A syringe plunger must be joined to the pump's moving crossbar so that staff can release it with their fingers. The joint has to carry the stroke both ways, 22.5 N at work and 250 N if that syringe seizes, with less than 0.1 mm of play even when it has worked loose.

All depths count from the front of a plastic bush that lies under this part's head. The bush is 8 mm across, 5 mm thick and has a 4.05 mm bore. Its rear end is a cone, which sits 0.95 mm deep in a 90° countersink, 6.3 mm across, in the front of the plunger's button. The plunger's button, with a 4 H7 cross hole, lies from 4.05 to 10.55 mm. Behind it the seat has a 4 H7 hole to 19.8 mm, a 3.8 mm hole to 20.4 mm, and an M3 thread to 29.3 mm.

The load acts across this axis. Neighbouring joints are 20.8 mm away, and the front is open. A tight one must also yield to a key. 2,400 a year.

A plain screw would hold the plunger by friction alone, so this one is a fitted pin with a thread at its end. The shank is 3.98 mm in diameter and runs through button and seat in their 4 H7 holes. Nominal play is 0.02 mm in each, 0.04 mm together. A seized syringe bends it where it enters the seat: 250 × 3.1 / 6.2 = 125 MPa, which stainless steel 303 bears.

The shank is 19.5 mm long and ends 0.3 mm short of its reamed hole's end, so the head clamps the bush before the shank can bottom. A 1.2 mm relief separates shank and M3 thread, and the thread ends at 25 mm, with about 4 mm engaged.

It is turned from bar. The head is 7.5 mm across and 9.7 mm long, to be gripped by fingers between its neighbours. A 4 mm hexagon socket, 3.5 mm deep, takes a key for release; a drilled hole 1 mm deeper leaves room for the broach's chips.

The part in CadQuery (millimetres):

```python
"""Thumb screw."""

import math

import cadquery as cq

PIN_HOLE_D, PIN_PLAY = 4, 0.02  # H7/f7: the thumb screw's shank is a fitted pin in button and seat, and carries the stroke
THUMB_D, THUMB_HEAD_L, THUMB_SHANK_D, THUMB_SHANK_L, THUMB_THREAD_L, THUMB_HEX, THUMB_HEX_DEPTH = 7.5, 9.7, PIN_HOLE_D - PIN_PLAY, 19.5, 5.5, 4, 3.5
THUMB_RELIEF = 1.2


def section(profile):
    """The half section of a turned piece from (diameter, z) corners."""
    return cq.Workplane("XZ").polyline([(d / 2, z) for d, z in profile]).close()


def thumb_screw_profile():
    tip = -THUMB_SHANK_L - THUMB_THREAD_L
    return [(0, tip), (2.3, tip), (3, tip + 0.35), (3, -THUMB_SHANK_L - THUMB_RELIEF), (2.3, -THUMB_SHANK_L - THUMB_RELIEF), (2.3, -THUMB_SHANK_L), (PIN_HOLE_D - 0.6, -THUMB_SHANK_L), (THUMB_SHANK_D, 0.3 - THUMB_SHANK_L),
            (THUMB_SHANK_D, 0), (THUMB_D - 1, 0), (THUMB_D, 0.5), (THUMB_D, THUMB_HEAD_L - 0.5), (THUMB_D - 1, THUMB_HEAD_L), (0, THUMB_HEAD_L)]


head_top = cq.Workplane("XY").workplane(offset=THUMB_HEAD_L)
hexagon = head_top.polygon(6, THUMB_HEX / math.cos(math.pi / 6)).extrude(-THUMB_HEX_DEPTH)
bore = head_top.circle(THUMB_HEX / 2).extrude(-(THUMB_HEX_DEPTH + 1))  # room for the broach's chips

screw = section(thumb_screw_profile()).revolve(360, (0, 0, 0), (0, 1, 0))
result = screw.cut(hexagon).cut(bore)
```
